This is the back and underside of a robot's head, which turns and nods on a hollow metal post. Datum: where the two axes cross; x sideways, y back, z up.

The post is 20 mm across, ends at z 66, and has M3 threads in its front at z 48 and 59. Leads in a 6.6 mm bundle come out of its 12 mm bore and need a tie above it. A round neck cover of 20 mm radius ends at z 29.

The face plate, 230 × 83 mm and 3 mm thick, leans back 6°, its front 58 mm from the origin. Its M3 inserts face backwards, 12 mm behind the front, at ±78 across and 72 and 96 up the face. It has a lip that stands 4 mm behind it, inside the shell. Dealers take the face off often. Lead loops need 75 mm behind it.

A blocked drive puts 1.4 N·m between post and shell. All of the head weighs 0.4 kg, so keep it light. 100 a year.

A light closed skin with a strong socket in it calls for sintered PA12: it allows a 2 mm wall, ribs and deep tubes in one piece with no supports. It is smoothed and painted.

The shell is 92 mm deep from the face, which leaves room for the lead loops, and flares down to meet the neck cover with a 0.5 mm gap. A socket of 25 mm outside holds about 36 mm of the post. At 1.4 N·m its ends press with 1.4 / 0.036 = 39 N. A 2 mm rib to each side and a 3 mm rib from front to back spread that into the thin skin.

The bore is 20.5 mm and set 0.25 mm back, so the two front screws draw the post against solid plastic and all the play lies behind.

Four 9 mm tubes run from the back to the face's inserts, so its screws go in from behind. Two small notches under the chin let a dealer prise the face off. A T-shaped post above the socket takes the leads' tie.

CAD program (FreeCAD, mm):

```python
"""Head shell."""

import math
import FreeCAD as App
import Part
from FreeCAD import Vector

WALL = 3
HEAD_WALL = 2
SEAM = 0.5
LEAD_IN = 0.5
PRINT_PLAY = 0.5
ROOT, RIB = 1, 2                               # a boss reaches ROOT into its wall
CLEAR_M3 = 3.4
BOSS_D = 9
WELL_D = 6.5
ELLIPSE = 0.55
HEAD_BUNDLE_D = 6.6
POST_D = 20
POST_BORE = 12
POST_TOP = 66
POST_SCREWS_Z, POST_EDGE, SOCKET_D, SCREW_SEAT = (48, 59), 1, 25, 14.5
RAKE, FACE_D, FACE_T = 6, 58, 3
HEAD_ROWS = [(0, 112, 100, 107, 119, 53, 23, 17), (20, 119, 101, 110, 118, 56, 28, 15), (42, 127, 101, 112, 116, 61, 32, 13), (62, 129, 98, 112, 110, 66, 36, 12),
             (76, 126, 85, 110, 95, 68, 40, 12), (87, 118, 61, 107, 69, 70, 47, 12), (92, 108, 38, 102, 42, 72, 58, 10)]
FLARE_ROWS = [(29 + SEAM, 20.2, 20.2), (35, 24.5, 23), (40, 31, 25), (45, 42, 26), (51, 54, 26)]   # height, half width, half depth
SCREW_FLAT = (8, 4, 43)
TIE_POST = (4, 16, 10)
TIE_POST_Y = 7.5
GUSSET = [(19.5, 30.5), (23, 35.5), (30, 41), (42, 47)]                        # along the wall to each side
KEEL = [(-36, 35.5), (-22, 37), (-19.5, 30.5), (19.5, 30.5), (24.5, 42.5), (31.5, 46), (39, 56.5)]   # and from front to back
CHIN_NOTCH_U, CHIN_NOTCH = 14, (6, 3)          # two notches under the chin, at which the face is prised off
SMILE_V = 58
FACE_SCREWS = [(u, v) for v in (72, 96) for u in (-78, 78)]
FACE_BOSS_W = -12
FACE_SEAT = 4
FACE = (App.Placement(Vector(), App.Rotation(Vector(1, 0, 0), 90 - RAKE)) * App.Placement(Vector(0, 0, FACE_D), App.Rotation())).toMatrix()


def even(rows, count=12):
    """Rows at even steps on curves through the given ones, so that a loft doesn't bulge."""
    steps = [math.hypot(b[0] - a[0], max(abs(v - u) for u, v in zip(a[1:], b[1:]))) for a, b in zip(rows, rows[1:])]
    rates = [[(v - u) / h for u, v in zip(a, b)] for a, b, h in zip(rows, rows[1:], steps)]
    slopes = [rates[0], *([2 * p * q / (p + q) if p * q > 0 else 0 for p, q in zip(a, b)] for a, b in zip(rates, rates[1:])), rates[-1]]
    out = []
    for i in range(count):
        s, k = i * sum(steps) / (count - 1), 0
        while k < len(steps) - 1 and s > steps[k]:
            s, k = s - steps[k], k + 1
        t, h = s / steps[k], steps[k]
        out.append([(1 + 2 * t) * (1 - t) ** 2 * a + t * (1 - t) ** 2 * h * p + t * t * (3 - 2 * t) * b + t * t * (t - 1) * h * q
                    for a, b, p, q in zip(rows[k], rows[k + 1], slopes[k], slopes[k + 1])])
    return out


def bezier(poles):
    curve = Part.BezierCurve()
    curve.setPoles(poles)
    return curve.toShape()


def loft(wires):
    return Part.makeLoft(wires, True, False, False, 8)


def oval(z, half, deep):
    """A level oval of four quarters."""
    quarters = []
    for side, end, way in ((1, 1, 1), (-1, 1, -1), (-1, -1, 1), (1, -1, -1)):
        poles = [Vector(side * half * a, end * deep * b, z) for a, b in ((1, 0), (1, ELLIPSE), (ELLIPSE, 1), (0, 1))]
        quarters.append(bezier(poles[::way]))
    return Part.Wire(quarters)


def blended(w, corners, inset=0):
    """An outline through corners (u, v, blend), counter-clockwise; a corner with no blend bows the side between two others."""
    count, points, blends = len(corners), [], []
    for k, (u, v, blend) in enumerate(corners):
        here = Vector(u, v, w)
        a = (here - Vector(*corners[k - 1][:2], w)).normalize()
        b = (Vector(*corners[(k + 1) % count][:2], w) - here).normalize()
        points.append(here + Vector(0, 0, 1).cross(a + b) * (inset / (1 + a.dot(b))))
        blends.append(blend and blend - inset * a.cross(b).z / (1 + a.dot(b)))

    def joint(i, j):
        i, j = (i, j) if blends[i] else (j, i)
        return points[i] + (points[j] - points[i]).normalize() * blends[i]

    return Part.Wire([bezier([joint((k - 1) % count, k), points[k], joint(k, (k + 1) % count)]) for k in range(count)])


def head_section(depth, crown, brow_u, brow_v, cheek_u, cheek_v, chin, blend, inset=0):
    right = [(cheek_u / 2, (cheek_v + chin) / 2 - 0.5, 0), (cheek_u, cheek_v, blend), ((cheek_u + brow_u) / 2 + 2, (cheek_v + brow_v) / 2, 0), (brow_u, brow_v, blend)]
    return blended(-depth, [(0, chin, cheek_u / 4), *right, (0, crown, 0), *[(-u, v, r) for u, v, r in right[::-1]]], inset)


def head_skin(wall=0):
    shrink = 1 - wall / HEAD_ROWS[-1][0]
    return loft([head_section(row[0] * shrink, *row[1:], wall).transformed(FACE) for row in even(HEAD_ROWS, 14)])


def face_cylinders(diameter, height, w):
    """Cylinders at the face's screws, from w towards the back of the head."""
    return [Part.makeCylinder(diameter / 2, height, Vector(u, v, w), Vector(0, 0, -1)).transformed(FACE) for u, v in FACE_SCREWS]


def prism(points, along):
    return Part.Face(Part.makePolygon(points + points[:1])).extrude(along)


low, top = FLARE_ROWS[0][0], POST_TOP + WALL
flare = even(FLARE_ROWS, 10)
shell = head_skin().fuse(loft([oval(z, half, deep) for z, half, deep in flare]))
shell = shell.cut(head_skin(HEAD_WALL))
shell = shell.cut(loft([oval(z + HEAD_WALL, half - HEAD_WALL, deep - HEAD_WALL) for z, half, deep in flare]))

# tubes for the face's screws
tube_skin = head_skin(HEAD_WALL / 2)
for tube in face_cylinders(BOSS_D, HEAD_ROWS[-1][0], FACE_BOSS_W):
    shell = shell.fuse(tube.common(tube_skin))
for hole in face_cylinders(CLEAR_M3, FACE_SEAT, FACE_BOSS_W) + face_cylinders(WELL_D, HEAD_ROWS[-1][0], FACE_BOSS_W - FACE_SEAT):
    shell = shell.cut(hole)

# room for the face, and the notches under the chin
shell = shell.cut(Part.makeBox(300, 300, FACE_D, Vector(-150, -150, -FACE_T - SEAM)).transformed(FACE))
for u in (-CHIN_NOTCH_U, CHIN_NOTCH_U):
    notch = Part.makeBox(CHIN_NOTCH[0], SMILE_V, 2 * CHIN_NOTCH[1], Vector(u - CHIN_NOTCH[0] / 2, 0, -FACE_T - SEAM - CHIN_NOTCH[1]))
    notch = notch.makeFillet(ROOT, [e for e in notch.Edges if e.Length > SMILE_V - 1])
    shell = shell.cut(notch.transformed(FACE))

# socket for the neck post, with a gusset each way and a flat for its screws
socket = Part.makeCylinder(SOCKET_D / 2, top - low - ROOT, Vector(0, 0, low + ROOT))
right = [*GUSSET, (SOCKET_D / 2 - ROOT, POST_TOP)]
outline = [*right, *[(-x, z) for x, z in right[::-1]]]
socket = socket.fuse(prism([Vector(x, -RIB / 2, z) for x, z in outline], Vector(0, RIB, 0)))
outline = [*KEEL, right[-1], (0, POST_TOP), (-SCREW_SEAT + ROOT, SCREW_FLAT[2] + ROOT)]
socket = socket.fuse(prism([Vector(-WALL / 2, y, z) for y, z in outline], Vector(WALL, 0, 0)))
socket = socket.fuse(Part.makeBox(SCREW_FLAT[0], SCREW_FLAT[1], top - SCREW_FLAT[2], Vector(-SCREW_FLAT[0] / 2, -SCREW_SEAT, SCREW_FLAT[2])))

# post to which the leads are tied
tie_post = Part.makeBox(HEAD_BUNDLE_D, TIE_POST[0], TIE_POST[1], Vector(-HEAD_BUNDLE_D / 2, TIE_POST_Y, top - ROOT))
tie_post = tie_post.fuse(Part.makeBox(TIE_POST[2], TIE_POST[0], RIB, Vector(-TIE_POST[2] / 2, TIE_POST_Y, top - ROOT + TIE_POST[1] - RIB)))
shell = shell.fuse(socket.fuse(tie_post).removeSplitter())

# the screws draw the post against the socket's front, so all its play lies behind
bore_r = (POST_D + PRINT_PLAY) / 2
shell = shell.cut(Part.makeCylinder(bore_r, POST_TOP, Vector(0, PRINT_PLAY / 2, 0)))
shell = shell.cut(Part.makeCylinder(POST_BORE / 2 + POST_EDGE, top))
rim = [e for e in shell.Edges if isinstance(e.Curve, Part.Circle) and abs(e.Curve.Radius - bore_r) < 0.01 and abs(e.Curve.Center.z - low) < 0.01]
shell = shell.makeChamfer(LEAD_IN, rim)
for z in POST_SCREWS_Z:
    shell = shell.cut(Part.makeCylinder(CLEAR_M3 / 2, SCREW_SEAT, Vector(0, 0, z), Vector(0, -1, 0)))

result = shell
Part.show(result)
```
